- Rocking frame inside a drawing toy: it carries two arm motors and tilts from -0.8° to 2.1° to lift the pen.
- Datum: middle of the hinge axis; x along it, y forward, z up.
- Hinge: 3 mm steel pins, 10 mm long, lying in vees that are open above and run from x = ±17.45 to a closed end at ±21.2.
- Arm hubs: vertical, at x = ±20, y = 28.5. Each has a journal 8.0 mm across at its foot and 8.14 mm at its flange, 5.7 mm long. The 13 mm flange bears at z = 2.7.
- Motor plate: rests at z = 17.4 on three points, (0, 35.5) and (±7.5, 4). Round each, a 6 mm socket on the plate reaches 1.5 mm down.
- Balance spring: 6 mm outside, 0.5 mm wire, at y = -9.5. It pushes down with 3 N when 14 mm long, from a seat at z = 13.4.
- A plug of 13.3 by 5 mm must pass upward at y = 23.
- A motor's flat top lies at z = -4.6 under the front. The deck above is open round the hubs and supports.
- Motors, arms, pen and this frame together weigh 143 g.
- 50,000 a year.

Only 1.4 N of weight and 3 N of spring bear on this frame, so position matters more than strength. One ABS moulding keeps hinge, hub bearings and motor plate in line.

A 2 mm plate joins everything. The hinge lugs hold each pin over 6.5 mm in a 2.98 mm hole, with 2.3 mm of wall round it, and 3.5 mm stands out to lie in its vee. The lugs end at x = ±17.2, which leaves 0.25 mm of float a side. Side pins in the mould form these holes.

Each hub turns in a 12 mm boss. Its bore is 8.28 mm at the top, with a chamfer to lead the journal in, and narrows downward to 8.15 mm by the draft. The journal narrows the same way, so the play is an even 0.14 mm.

Three posts rise to the motor plate and take 2.6 mm screws. They are hollow from below, so that they don't sink. A tail reaches back under the balance spring, and a 4.7 mm peg centres it. The 16.5 by 7 mm window passes the plug.

The model, in CadQuery:

```python
"""Cradle. The toy stands on z = 0 and faces -y; the middle of the hinge axis is at (0, 24, 27.6)."""

import math
import cadquery as cq

draft = 0.7
slope = math.tan(math.radians(draft))
play = 0.2
journal_play = 0.15
big_pilot = 2.05
big_boss = 5.8
seam_z = 36
slot_high = 9.4
deck_top = seam_z - slot_high / 2
deck_z = deck_top - 2
hinge_y = 24
pin_d = 3
pin_press = 0.02
hinge_z = deck_z - pin_d / 2 - play
lug_x = 17.2
lug_long = 6.5
lug_size = 7.6
cradle_z, cradle_thick = 25, 2
cradle_posts = [(0, -11.5), (-7.5, 20), (7.5, 20)]
lead_hole, lead_hole_size = (0, 1), (16.5, 7)  # the lift motor's plug passes
plate_z = 45
lift_spring_at = (0, 33.5)
lift_spring_d = 6
lift_spring_wire = 0.5
lift_spring_z = cradle_z + cradle_thick
tail_half = 5
shoulder_x, shoulder_y = 20, -4.5
hub_flange_d = 13
journal_d = 8
thrust_z = 30.3


def level(z):
    return cq.Workplane("XY", origin=(0, 0, z))


def peg(root, tip, d, taper=slope):
    """A boss or a cored hole, d across at its tip and wider toward its root by the draft."""
    run = cq.Vector(*tip) - cq.Vector(*root)
    if taper:
        return cq.Solid.makeCone(d / 2 + run.Length * taper, d / 2, run.Length, cq.Vector(*root), run)
    return cq.Solid.makeCylinder(d / 2, run.Length, cq.Vector(*root), run)


def pilot(mouth, bottom, d):
    """The cored hole for a thread-forming screw."""
    taper = math.tan(math.radians(0.55))
    depth = (cq.Vector(*bottom) - cq.Vector(*mouth)).Length
    return peg(mouth, bottom, d + 0.08 - 2 * taper * depth, taper)


shoulders = [(-shoulder_x, shoulder_y), (shoulder_x, shoulder_y)]

outline = [
    (-shoulder_x - 7, shoulder_y - 7),
    (0, cradle_posts[0][1] - 4.5),
    (shoulder_x + 7, shoulder_y - 7),
    (shoulder_x + 7, shoulder_y + 5),
    (lug_x - 1, hinge_y - 8),
    (lug_x - 1, hinge_y + 2),
    (1 - lug_x, hinge_y + 2),
    (1 - lug_x, hinge_y - 8),
    (-shoulder_x - 7, shoulder_y + 5),
]
cradle = (
    level(cradle_z)
    .polyline(outline)
    .close()
    .extrude(cradle_thick)
    .edges("|Z")
    .filter(lambda e: e.Center().y < hinge_y)
    .fillet(5)
)
tail = (
    level(cradle_z)
    .center(0, (hinge_y + lift_spring_at[1]) / 2)
    .slot2D(lift_spring_at[1] - hinge_y + 2 * tail_half, 2 * tail_half, 90)
    .extrude(cradle_thick)
)
cradle = cradle.union(tail)

cradle = cradle.union(
    peg((*lift_spring_at, lift_spring_z), (*lift_spring_at, lift_spring_z + 3), lift_spring_d - 2 * lift_spring_wire - 0.3, taper=0)
)
cradle = cradle.cut(peg((*lift_spring_at, cradle_z), (*lift_spring_at, lift_spring_z + 1.5), 2))

for end in (hinge_z + lug_size / 2, hinge_z - lug_size / 2):
    lugs = (
        level(cradle_z)
        .pushPoints([(side * (lug_x - lug_long / 2 - 0.6), hinge_y) for side in (-1, 1)])
        .rect(lug_long + 1.2, lug_size)
        .extrude(end - cradle_z, taper=draft)
    )
    cradle = cradle.union(lugs)

for x, y in shoulders:
    cradle = cradle.union(peg((x, y, cradle_z), (x, y, thrust_z), hub_flange_d - 1))
    cradle = cradle.cut(peg((x, y, thrust_z), (x, y, cradle_z), journal_d + journal_play))
# the mouths of the journal bores
cradle = (
    cradle.edges("%CIRCLE")
    .filter(lambda e: abs(e.Center().z - thrust_z) < 0.01 and abs(2 * e.radius() - journal_d - journal_play) < 0.4)
    .chamfer(0.5)
)

for x, y in cradle_posts:
    cradle = cradle.union(peg((x, y, cradle_z), (x, y, plate_z), big_boss))
    cradle = cradle.cut(peg((x, y, cradle_z), (x, y, plate_z - 8), 3.2))
    cradle = cradle.cut(pilot((x, y, plate_z), (x, y, plate_z - 8), big_pilot))

for side in (-1, 1):
    cradle = cradle.cut(
        peg((side * lug_x, hinge_y, hinge_z), (side * (lug_x - lug_long), hinge_y, hinge_z), pin_d - pin_press, taper=0)
    )

lead_slot = (
    level(cradle_z)
    .center(*lead_hole)
    .rect(*lead_hole_size)
    .extrude(cradle_thick)
    .edges("|Z")
    .fillet(1.5)
)
cradle = cradle.cut(lead_slot)

result = cradle
```
